- Distances run down from the flange of a vertical servo motor, whose shaft points down.
- Motor shaft: 35 mm across, 55 mm long, key 10 mm wide with its top 20.5 mm from the axis, M10 thread in the end.
- Driven gear: module 2.5, 104 teeth, 20°, axis 160 mm away, teeth from 128 to 150 mm.
- A 70 × 100 × 16 mm ball bearing, from 86 to 102 mm, steadies the part. It is pressed on from below before the part goes into its housing.
- Free bore round the part: 100 mm above the bearing, 76 mm below it. A reducer's face lies at 158 mm.
- Peak torque 61 N m, up to 3,340 rpm, in grease.
- 300 a year for a robot's swivel axis.

The driven teeth begin 73 mm beyond the end of the motor shaft, so pinion and shaft extension are one piece of 16MnCr5.

The gear and centre distance call for 24 teeth, 65 mm over the tips. That is less than the bearing's 70 mm bore, so the bearing passes over the teeth to its seat and stops against a 78 mm shoulder. The teeth are 26 mm long and overlap the gear by 2 mm at each end. Peak load is 61 / 0.03 = 2.0 kN, about 108 MPa at the root.

Behind the teeth a groove 52 mm across and 20 mm long lets the hob run out; it lies just below the tooth roots.

Inside, a 35 mm keyed bore takes the shaft. A 23 mm web carries an M10 end screw, reached through an 18 mm bore from the toothed end. The part is turned, hobbed, slotted and nitrided, and its seats are ground. The bore is blind, so a keyway that ended in solid metal would leave the slotting tool nowhere to run out. The keyway therefore ends at 49 mm in a recess 44 mm across, which takes up the last 6 mm to the bore's floor. The recess clears the keyway's corners at 42.8 mm and leaves an 8 mm wall.

CAD program (CadQuery, mm):

```python
"""Swivel pinion."""

import math
import cadquery as cq

BREAK = 0.5
SNUG = 0.01

MAIN_SHAFT = (35, 55)  # diameter, length
MAIN_KEY = (10, 20.5)  # width, top from the axis
HUB_GAP = 6
B61914 = (70, 100, 16)
SWIVEL_MODULE = 2.5
SWIVEL_TEETH = (24, 104)
SWIVEL_GEAR_W = 22
PINION_BEARING_AT = 86  # from the motor's flange, close above the teeth
BACKLASH = 0.08
KEYWAY_ROOM, CHIP_ROOM = 0.3, 6  # over the key; the recess at the keyway's end, where the slotting tool runs out


def tip(module, teeth):
    return module * (teeth + 2)


def gap_half_angle(module, teeth, r, backlash):
    """Half the angle of an involute gap (20 degrees) at radius r."""
    pitch_r, angle = module * teeth / 2, math.radians(20)
    roll = math.acos(min(1, pitch_r * math.cos(angle) / r))
    return (math.pi * module / 4 + backlash / 2) / pitch_r - math.tan(angle) + angle + math.tan(roll) - roll


def gap_flank(module, teeth, backlash):
    """One flank of a hobbed gap as (radius, angle): the root that the hob's corner leaves, then the involute."""
    pitch_r, angle, corner = module * teeth / 2, math.radians(20), 0.25 * module
    deep = 1.25 * module - corner
    aside = math.pi * module / 4 + backlash / 2 - deep * math.tan(angle) - corner / math.cos(angle)
    root = []
    for slope in map(math.radians, (0, 25, 45, 58, 66)):
        along = deep * math.tan(slope)
        x, y = pitch_r - deep - corner * math.cos(slope), along + corner * math.sin(slope)
        root.append((math.hypot(x, y), math.atan2(y, x) - (along - aside) / pitch_r))
    low, high = root[-1][0] + 0.2 * module, pitch_r + 1.15 * module
    radii = [low + (high - low) * k / 4 for k in range(5)]
    return root + [(r, gap_half_angle(module, teeth, r, backlash)) for r in radii]


def tooth_gaps(module, teeth, z0, z1, backlash=BACKLASH):
    flank = [(r * math.cos(a), r * math.sin(a)) for r, a in gap_flank(module, teeth, backlash)]
    other = [(x, -y) for x, y in flank]
    gap = (
        cq.Workplane("XY", origin=(0, 0, z0))
        .moveTo(*flank[0])
        .threePointArc(flank[2], flank[4])
        .threePointArc(flank[7], flank[9])
        .threePointArc((math.hypot(*flank[-1]), 0), other[9])
        .threePointArc(other[7], other[4])
        .threePointArc(other[2], other[0])
        .close()
        .extrude(z1 - z0)
        .val()
    )
    return cq.Compound.makeCompound(
        [gap.rotate(cq.Vector(0, 0, 0), cq.Vector(0, 0, 1), k * 360 / teeth) for k in range(teeth)]
    )


module = SWIVEL_MODULE
teeth = SWIVEL_TEETH[0]
face = SWIVEL_GEAR_W + 4
end = 152

hub_r, collar_r = 60 / 2, 78 / 2
seat_r = (B61914[0] + SNUG) / 2
tip_r = tip(module, teeth) / 2
neck_r = 52 / 2
shaft_r = MAIN_SHAFT[0] / 2
recess_r = 44 / 2
collar_at = PINION_BEARING_AT - 8
seat_end = PINION_BEARING_AT + B61914[2]
recess_at = MAIN_SHAFT[1] - CHIP_ROOM

# (radius, z): up the outside, then down the bore
profile = [
    (hub_r - BREAK, HUB_GAP),
    (hub_r, HUB_GAP + BREAK),
    (hub_r, collar_at),
    (collar_r - BREAK, collar_at),
    (collar_r, collar_at + BREAK),
    (collar_r, PINION_BEARING_AT - BREAK),
    (collar_r - BREAK, PINION_BEARING_AT),
    (seat_r, PINION_BEARING_AT),
    (seat_r, seat_end - BREAK),
    (seat_r - BREAK, seat_end),
    (tip_r, seat_end),
    (tip_r, 106),
    (neck_r, 106),
    (neck_r, end - face),
    (tip_r, end - face),
    (tip_r, end - BREAK),
    (tip_r - BREAK, end),
    (18 / 2, end),
    (18 / 2, 78),
    (11 / 2, 78),
    (11 / 2, MAIN_SHAFT[1]),
    (recess_r, MAIN_SHAFT[1]),
    (recess_r, recess_at),
    (shaft_r, recess_at),
    (shaft_r, HUB_GAP + BREAK),
    (shaft_r + BREAK, HUB_GAP),
]

gear = cq.Workplane("XZ").polyline(profile).close().revolve(360, (0, 0, 0), (0, 1, 0))
gear = gear.cut(tooth_gaps(module, teeth, end - face, end))

keyway = cq.Workplane("XY", origin=(0, 0, HUB_GAP)).box(
    MAIN_KEY[1] + KEYWAY_ROOM, MAIN_KEY[0], recess_at - HUB_GAP, centered=(False, True, False)
)

result = gear.cut(keyway)
```
